Two of these carry each track roller on its fixed shaft, running in oil. The yearly need is 1,920.

Take the floor of the seal housing in the roller as datum, inward being toward the roller's middle. The roller's bore is 50 mm, and an oil chamber begins 44 mm inward. The hardened shaft is 39.9 mm. Outward, a face seal with a 58 mm opening surrounds the shaft, and the fixed end collar's face stands 22 mm from the datum.

In the worst case the roller takes 35 kN on one rail, and assume that one bush gets all of it. When the machine slews, the roller is also pushed sideways against the collar, and nothing else in the roller takes that push.

The bush has two jobs, so it gets a long sleeve and a thick flange in one piece. I turn it from phosphor bronze tube, which runs well on a hardened shaft in oil.

The bore is 40 mm, 0.1 mm over the shaft. The outside is 50.05 mm for a press fit in the roller. Pressing closes the sleeve's bore by about 0.04 mm, so I ream it back to 40 mm once the bush sits in the roller. The sleeve reaches 42 mm inward and stops 2 mm short of the oil chamber.

Outward, the flange passes through the seal and ends 21.8 mm from the datum. That leaves 0.2 mm of end play to the collar, which then takes the side load on bronze. At 57 mm diameter the flange clears the seal by 0.5 mm all round.

The bore bears over its whole 63.8 mm, flange included: 35,000 / (40 × 63.8) = 14 MPa. Chamfers at the inner end help it into the roller.

The part in CadQuery (millimetres):

```python
"""Roller bush."""

import cadquery as cq

ROLLER_JOURNAL = 40
WHEEL_BUSH_WALL, WHEEL_BUSH_FLANGE, WHEEL_BUSH_L = 5, 8.5, 42  # wall and flange count outward from the journal's radius
SEAL_DEPTH, SEAL_GAP = 10, 2  # one ring of a metal face seal lies in the wheel and one in the collar, with this gap between the two housings
PRESS_GRIP = 0.05
END_PLAY = 0.2


def turned(section):
    """The solid that a half section of (radius, z) sweeps round Z."""
    return cq.Workplane("XZ").polyline(section).close().revolve(360, (0, 0, 0), (0, 1, 0))


def bush_profiles(journal):
    """Outside and inside of a bush. Its flange stands on z = 0 and reaches through the seal to the collar, where it takes the side load."""
    bore, top = journal / 2, 2 * SEAL_DEPTH + SEAL_GAP - END_PLAY
    seat, flange = bore + WHEEL_BUSH_WALL + PRESS_GRIP / 2, bore + WHEEL_BUSH_FLANGE
    return ([(seat - 0.5, -WHEEL_BUSH_L), (seat, 2 - WHEEL_BUSH_L), (seat, 0), (flange, 0), (flange, top - 0.5), (flange - 0.5, top)],
            [(bore + 0.5, -WHEEL_BUSH_L), (bore, 0.5 - WHEEL_BUSH_L), (bore, top - 0.5), (bore + 0.5, top)])


def hollow(outside, inside):
    """A turned piece between two profiles that run the same way."""
    return turned(outside + inside[::-1])


result = hollow(*bush_profiles(ROLLER_JOURNAL))
```
